On its chassis side a motor wheel turns round a fixed 35 mm shaft, and a cover there has to hold a bearing and keep out mud and rain. Counting from the tyre's middle plane toward the chassis: a 62 mm bearing, 14 mm wide, lies at +23 to +37 with up to 4.6 kN radially and 981 N of thrust; a 47 mm lip seal, 7 mm wide, starts at +39.5 and must be changeable from outside. A fixed washer of 46 mm begins at +49 and the chassis plate at +59. The hub offers a 154 mm bore up to +32, five M4 screws on a 162 mm circle and a 1.5 mm O-ring at +28, and still wiring inside reaches about +39 at 48 mm radius. Yearly need: 3,000.

Bearing seat, seal seat and spigot must share one axis, so they are turned on a single A380 die casting. The bearing's middle is only 13 mm from the middle of the cover's wall, and 4.6 kN bends the boss with about 60 N m. A plain boss with a 4 mm wall serves, without ribs.

The bearing goes in from inside, 0.035 mm tight because the load turns relative to its outer ring. It stops on a shoulder between 56 and 62 mm, which takes the thrust; inside 56 mm the metal is relieved by 0.7 mm to clear the still inner ring.

The seal has its own pocket, open to the outside. A nose carries this pocket on to +52, past the seal, so that it surrounds the first 3 mm of the washer with 0.5 mm of gap. The nose still clears the plate by 7 mm. The dome's inside is at +41, above the wiring.

The model, in build123d:

```python
"""Shaft cover."""

from math import radians, tan
from build123d import *

LEAD_IN = 0.5
STOCK = 0.5  # on the faces of die castings that are turned
DRAFT, DIE_CORNER = 1.5, 1
BREAK_OUT = 1
FLANGE_R, HUB_Z = 111.5, 32
RING_BORE = 154
SCREW_R = 81
SCREWS = 5
COVER_R, COVER_EDGE_Z = 90.5, 37
DOME_FOOT_R, DOME_FOOT_Z, DOME_R, DOME_Z = 73, 39, 67, 45
COVER_WALL, SPIGOT_Z, SPIGOT_WALL, SPIGOT_PLAY = 4, 25, 4.5, 0.04
COVER_INSIDE_Z = DOME_Z - COVER_WALL
CLEAR_D, COUNTERBORE_D, SCREW_SEAT_Z = 4.5, 8.5, 36.5
CORD_GROOVE_W = 2.15
CORD_GROOVE_DEPTH = 1.15
CORD_Z = 28
BOSS_WALL = 4
BIG_BEARING, BIG_BEARING_Z = (35, 62, 14), 23
POCKET_PRESS = 0.035
SHOULDER_D, SHOULDER_RELIEF = 56, 0.7
SEAL, SEAL_Z = (35, 47, 7), 39.5
NOSE_R, NOSE_FOOT_R, NOSE_Z, NOSE_BORE = 27, 32, 52, 43
BIG_POCKET_Z = BIG_BEARING_Z + BIG_BEARING[2]


def lean(depth, angle=DRAFT):
    return depth * tan(radians(angle))


def outline(corners):
    """A polygon; a third number rounds that corner."""
    with BuildSketch(mode=Mode.PRIVATE) as sketch:
        with BuildLine():
            Polyline([c[:2] for c in corners], close=True)
        make_face()
        for corner in corners:
            if len(corner) == 3:
                fillet(sketch.vertices().sort_by_distance((*corner[:2], 0))[0], corner[2])
    face = sketch.face()
    return face if face.normal_at().Z > 0 else -face


def section(corners):
    """An outline of (radius, height) corners, to revolve about z."""
    return Plane.XZ * outline(corners)


def dish(bore):
    """The casting's outline, from the inside of the dome round the spigot and the flange to its outside."""
    spigot, inside, foot, joint = bore / 2 + STOCK, bore / 2 - SPIGOT_WALL, SPIGOT_Z - STOCK, HUB_Z - STOCK
    return [(DOME_R - 1.7, COVER_INSIDE_Z, 3), (inside - 0.6, DOME_FOOT_Z - COVER_WALL, 3), (inside, foot), (spigot, foot),
            (spigot + lean(joint - foot), joint - 0.1, DIE_CORNER), (COVER_R + STOCK, joint), (COVER_R + STOCK - 0.2, COVER_EDGE_Z),
            (DOME_FOOT_R, DOME_FOOT_Z, 5), (DOME_R, DOME_Z, 3)]


def spigot_profile(bore):
    """The turned spigot and joint face."""
    r = (bore - SPIGOT_PLAY) / 2
    return [(r - SPIGOT_WALL - 2, SPIGOT_Z), (r - LEAD_IN, SPIGOT_Z), (r, SPIGOT_Z + LEAD_IN), (r, HUB_Z), (COVER_R, HUB_Z)]


BIG_POCKET_R = (BIG_BEARING[1] - POCKET_PRESS) / 2
SHAFT_POCKET = [(BIG_POCKET_R + LEAD_IN, BIG_BEARING_Z), (BIG_POCKET_R, BIG_BEARING_Z + LEAD_IN), (BIG_POCKET_R, BIG_POCKET_Z),
                (SHOULDER_D / 2, BIG_POCKET_Z), (SHOULDER_D / 2, BIG_POCKET_Z + SHOULDER_RELIEF),
                (NOSE_BORE / 2, BIG_POCKET_Z + SHOULDER_RELIEF), (NOSE_BORE / 2, SEAL_Z + BREAK_OUT)]
SEAL_POCKET = [(SEAL[1] / 2 + LEAD_IN, NOSE_Z), (SEAL[1] / 2, NOSE_Z - 2 * LEAD_IN), (SEAL[1] / 2, SEAL_Z)]


def shaft_cover_casting():
    seat, top, seal = BIG_BEARING[1] / 2 - STOCK, BIG_BEARING_Z - STOCK, SEAL[1] / 2 - STOCK
    boss, floor, web, throat = BIG_BEARING[1] / 2 + BOSS_WALL, BIG_POCKET_Z - STOCK, SEAL_Z + STOCK, NOSE_BORE / 2 - STOCK
    with BuildPart() as casting:
        revolve(section([(seal, NOSE_Z), (seal - lean(NOSE_Z - web, 2), web, DIE_CORNER), (throat - 0.3, web), (throat, floor),
                         (seat - lean(floor - top), floor, DIE_CORNER), (seat, top), (boss, top), (boss + lean(COVER_INSIDE_Z - top), COVER_INSIDE_Z, 3),
                         *dish(RING_BORE), (NOSE_FOOT_R, DOME_Z, 4), (NOSE_R + 1, DOME_Z + 1, 2), (NOSE_R, NOSE_Z, 1)]), Axis.Z)
    return casting.part


def machined_cover(casting, bore, pocket):
    spigot = spigot_profile(bore)
    with BuildPart() as cover:
        add(casting)
        revolve(section([(0, 0), (0, pocket[-1][1]), *reversed(pocket), (spigot[0][0], pocket[0][1]), *spigot,
                         (COVER_R, COVER_EDGE_Z - LEAD_IN), (COVER_R - 2, COVER_EDGE_Z + 2 - LEAD_IN), (FLANGE_R, DOME_Z), (FLANGE_R, 0)]),
                Axis.Z, mode=Mode.SUBTRACT)
        with BuildSketch(Plane.XZ), Locations((bore / 2, CORD_Z)):
            Rectangle(2 * CORD_GROOVE_DEPTH, CORD_GROOVE_W)
        revolve(axis=Axis.Z, mode=Mode.SUBTRACT)
        with Locations((0, 0, DOME_Z)), PolarLocations(SCREW_R, SCREWS):
            CounterBoreHole(CLEAR_D / 2, COUNTERBORE_D / 2, DOME_Z - SCREW_SEAT_Z)
    return cover.part


with BuildPart() as cover:
    add(machined_cover(shaft_cover_casting(), RING_BORE, SHAFT_POCKET))
    revolve(section([(0, NOSE_Z), *SEAL_POCKET, (0, SEAL_Z)]), Axis.Z, mode=Mode.SUBTRACT)

result = cover.part
```
